- The quick-change face on a robot's shoulder block; an arm's T-blade slides up into it. 40 a year.
- Datum: the block's face, z = 0, and its axis. The block is 65 mm high, with thirteen M3 threads on a 50 mm circle, every 21° from the top, and a 25 mm hole for leads.
- Blade neck: 26 mm wide, from z = 7.5 out to the arm's shoulder at z = 11.
- Blade foot: z = 2.6 to 7.47; flanks touch a 32 mm circle and open 3° each toward the bottom. Its flat top, 14 mm above the axis, has two M3 threads 9 mm apart at z = 5. Its left side, seen from the arm, has a locking notch 2 mm below the axis.
- The blade's contact pad, 14 mm wide, reaches down to z = 1.6.
- A contact block, 24 × 14 × 1.5 mm, lies centred at z = 0. Its live pins rise to z = 2.1 and must not touch the foot.
- Loads: 70 N m bending, 90 N m twist, 120 N down.

The blade's 3° flanks let two M3 screws from above wedge it free of side play, so the undercut copies that taper and its end stays clear of the blade's nose. Outward, 0.03 mm of play stays under the lips, held only by the flanks' friction. I turn a 65 × 11 mm disc of 7075 and mill the slot.

The lips are 3.5 mm thick. If bending pulls with 1.9 kN (70 N m over 37 mm) and only the upper 20 mm of each lip bears, they shear at 14 MPa.

The slot's floor lies at z = 2.5, and a 15 mm wide way goes 1 mm deeper for the contact pad. The live pins therefore stay below the floor, where the metal foot can't reach them.

Thirteen counterbored screws leave the bottom open for the blade. The two draw screws pass between the top three with about 1.1 mm of metal either side. A tapped side hole takes the locking screw.

The part in CadQuery (millimetres):

```python
"""Socket plate. x points up, and z out of the block's face."""

from math import cos, radians, sin, tan
import cadquery as cq

LEAD = 0.4  # lead-in chamfer
GAP = 0.5  # from the window's upper end to the contact way's
CLEAR = {2: 2.2, 2.5: 2.9, 3: 3.4, 4: 4.5, 5: 5.5, 8: 9}
DRUM_D = 65
SOCKET_T, SOCKET_FLOOR, SOCKET_LIP_Z = 11, 2.5, 7.5
SOCKET_W, SOCKET_UNDERCUT_W, SOCKET_WINDOW = 27, 32, (24, 14)
SOCKET_SCREW_R, SOCKET_ANGLES = 25, [21 * k for k in range(-6, 7)]
SOCKET_TAPER = 3
BLADE_NOSE = 14
DRAW_PITCH, DRAW_SEAT_X, DRAW_Z = 9, 28.3, 5  # two screws draw it up
LOCK_X, LOCK_NOTCH = -2, (5.5, 11.7)  # the safety screw's notch: width and floor
CONTACT_FLOOR = 1.5
CONTACT_WAY_W = 15


def polar(r, angle):
    return (r * cos(radians(angle)), r * sin(radians(angle)))


def tongue_outline(width, taper=0):
    """Round at the axis, and widening toward -x."""
    r = width / 2
    x, y = polar(r, 90 - taper)
    far = y + DRUM_D * tan(radians(taper))
    return (
        cq.Workplane(origin=(0, 0, SOCKET_FLOOR))
        .moveTo(x - DRUM_D, -far)
        .lineTo(x, -y)
        .threePointArc((r, 0), (x, y))
        .lineTo(x - DRUM_D, far)
        .close()
    )


plate = (
    cq.Workplane()
    .circle(DRUM_D / 2)
    .extrude(SOCKET_T)
    .edges("<Z")
    .chamfer(0.3)
    .edges(">Z")
    .chamfer(LEAD)
)
plate = plate.cut(tongue_outline(SOCKET_W).extrude(SOCKET_T))
plate = plate.cut(tongue_outline(SOCKET_UNDERCUT_W, SOCKET_TAPER).extrude(SOCKET_LIP_Z - SOCKET_FLOOR))

window = (
    cq.Workplane()
    .box(*SOCKET_WINDOW, SOCKET_FLOOR, centered=(True, True, False))
    .edges("|Z")
    .fillet(3.5)
)
contact_way = (
    cq.Workplane(origin=(SOCKET_WINDOW[0] / 2 + GAP - DRUM_D / 2, 0, CONTACT_FLOOR))
    .box(DRUM_D, CONTACT_WAY_W, SOCKET_FLOOR - CONTACT_FLOOR, centered=(True, True, False))
    .edges("|Z")
    .fillet(4)
)
plate = plate.cut(window).cut(contact_way)

plate = (
    plate.copyWorkplane(cq.Workplane(origin=(0, 0, SOCKET_T)))
    .pushPoints([polar(SOCKET_SCREW_R, a) for a in SOCKET_ANGLES])
    .cboreHole(CLEAR[3], 6, 3.2)
)

lock_hole = (
    cq.Workplane("XZ", origin=(LOCK_X, LOCK_NOTCH[1] + 16, DRAW_Z))
    .circle(3 / 2)
    .extrude(15, both=True)
)
plate = plate.cut(lock_hole)

plate = (
    plate.copyWorkplane(cq.Workplane("YZ", origin=(DRUM_D / 2, 0, DRAW_Z)))
    .pushPoints([(side * DRAW_PITCH / 2, 0) for side in (-1, 1)])
    .cboreHole(CLEAR[3], 6, DRUM_D / 2 - DRAW_SEAT_X, DRUM_D / 2 - BLADE_NOSE)
)

result = plate
```
